The undriven end of a tilting welding cradle turns in a self-aligning ball bearing, 50 × 90 × 23. Design the housing that holds this bearing on the cradle's trunnion flange.

The floor of the flange's recess is the datum. The recess is 200 mm across and 3 mm deep, in a flange of 230 mm. Twelve M10 screws come through the flange on a 180 mm circle and reach 17 mm past the floor. A fixed pedestal stands 31 mm from the floor. The bearing's inner ring floats on a journal that comes out of the pedestal and ends 2.5 mm short of the floor.

Cradle, table and work weigh about 380 kg, half of it on this side. At zero tilt a 6 mm setting pin comes through the pedestal 65 mm above the axis, and should find a hole. 300 a year.

The housing must put a 23 mm bearing into a 31 mm gap, so it is a thick disc, turned from a sawn slice of C45 and blackened. It is 25 mm thick: the bearing plus a 2 mm lip behind it, with an 80 mm bore that leaves the journal's end free. That keeps 6 mm to the pedestal.

A pilot of 199.88 mm centres it in the flange. The pilot is 3.5 mm high in a 3 mm recess, so the disc seats on the floor and its 220 mm shoulder stays clear.

The screws come from the flange's side, so the twelve M10 holes are threaded through. The bearing carries 380 × 9.81 / 2 = 1.9 kN. Its outer ring turns with the cradle under a load that always points down, and would creep in a loose seat; the bore is 0.02 mm under size to press it in.

A reamed 6 mm hole, 65 mm from the axis, takes the setting pin.

The part in FreeCAD (millimetres):

```python
"""Idle housing."""

import math
import FreeCAD as App
import Part
from FreeCAD import Vector

PLAY, WIDE_PLAY = 0.06, 0.12  # a pilot is so much under its bore; the second holds from 100 across
WIDE_PRESS = 0.02
LEAD = 0.5  # lead-in of bores and pilots
ZERO_PIN = 6


def polar(r, angle):
    return r * math.cos(math.radians(angle)), r * math.sin(math.radians(angle))


def ring(circle, count, start=0):
    return [polar(circle / 2, start + 360 * k / count) for k in range(count)]


def steps(*rows):
    """One side of a turned profile from (diameter, from, to) rows."""
    return [(d / 2, z) for d, *ends in rows for z in ends]


def pilot(bore):
    return bore - (PLAY if bore < 100 else WIDE_PLAY)


def broken(profile, edge=LEAD):
    """A turned profile, given anticlockwise, with its square outside corners chamfered."""
    out = []
    for a, b, c in zip(profile[-1:] + profile, profile, profile[1:] + profile[:1]):
        u, v = Vector(*b) - Vector(*a), Vector(*c) - Vector(*b)
        shortest = min(u.Length, v.Length)
        u.normalize()
        v.normalize()
        if b[0] > 0 and u.cross(v).z > 0.99 and shortest > 2.2 * edge:
            out += [(p.x, p.y) for p in (Vector(*b) - u * edge, Vector(*b) + v * edge)]
        else:
            out.append(b)
    return out


TILT_UNIT = dict(out_d=200, out_circle=180, out_n=12, out_m=10)
HUB_PILOT = 3
IDLE_BEARING = (50, 90, 23)
IDLE_D = 220
IDLE_L = 25
IDLE_HOUSING = broken(steps(
    (pilot(TILT_UNIT["out_d"]), 0, HUB_PILOT + 0.5),
    (IDLE_D, HUB_PILOT + 0.5, IDLE_L),
    (IDLE_BEARING[1] - WIDE_PRESS, IDLE_L, IDLE_L - IDLE_BEARING[2]),
    (80, IDLE_L - IDLE_BEARING[2], 0)))
TILT_ZERO_AT = [(0, 65)]


def turned(profile):
    """A profile of (radius, height) points, revolved about the Z axis."""
    points = [Vector(r, 0, z) for r, z in profile]
    face = Part.Face(Part.makePolygon(points + points[:1]))
    return face.revolve(Vector(0, 0, 0), Vector(0, 0, 1), 360)


def holes(spots, d, depth):
    """Cutters for through holes, standing on the XY plane."""
    return [Part.makeCylinder(d / 2, depth, Vector(x, y, 0)) for x, y in spots]


piece = turned(IDLE_HOUSING)
cuts = holes(ring(TILT_UNIT["out_circle"], TILT_UNIT["out_n"]), TILT_UNIT["out_m"], IDLE_L)
cuts += holes(TILT_ZERO_AT, ZERO_PIN, IDLE_L)

result = piece.cut(Part.makeCompound(cuts))
Part.show(result)
```
